The seller's name has to show on the elbow of an exhaust pipe when the bonnet is open. The elbow is polished stainless 304 tube, 82.55 mm outside, bent to a centre-line radius of 124 mm; the name sits on its outer side, 132° round from the inside of the bend, where the skin also curves along its length at a radius of about 227 mm. The lettering runs up to the elbow's inlet end, where a 304 cone that widens at 6° a side is welded on flush. The lettering takes 35 mm along the tube and 15 mm round it. The plate carries no load but gets as hot as the pipe and meets road salt; 400 a year are wanted.

A plate that followed the skin both ways would need a press tool. One rolled radius is enough for a part without load, so the plate is laser cut from 1 mm 304 and rolled. The same steel as the elbow grows with it and can be tack welded.

It measures 45 mm along the tube and about 23 mm round it, which leaves some 4 to 5 mm round the lettering for the tacks. A blank plate would show no name, so the lettering, 35 by 15 mm, is laser engraved about 0.2 mm deep in the outer face before the plate is rolled. That leaves 0.8 mm of steel under the letters, and a cut that deep can still be read once heat has tinted the polish. The laser follows the seller's artwork, so the model leaves the lettering out.

The rolled radius is 50 mm at mid-thickness, wider than the tube's. The plate bears along its middle, and its long edges stand about 0.3 mm off. Because the elbow curves away lengthwise, the ends stand off by about 1 mm; they are pressed down as they are tacked. At the inlet end the last 5 mm lie over the weld and on the cone, so that weld is finished flush before the plate goes on, and the tacks there are made to the cone.

The model, in CadQuery:

```python
"""Badge plate."""

import cadquery as cq

BADGE_T, BADGE_L, BADGE_ARC, BADGE_R = 1, 45, 26, 50

# The seller's name, 35 x 15, isn't drawn: it is laser engraved 0.2 deep
# in the outer (convex) face, from the seller's artwork, before rolling

result = (
    cq.Workplane("XY")
    .rect(BADGE_T, BADGE_L)
    .revolve(BADGE_ARC, (BADGE_R, 0, 0), (BADGE_R, 1, 0))
)
```
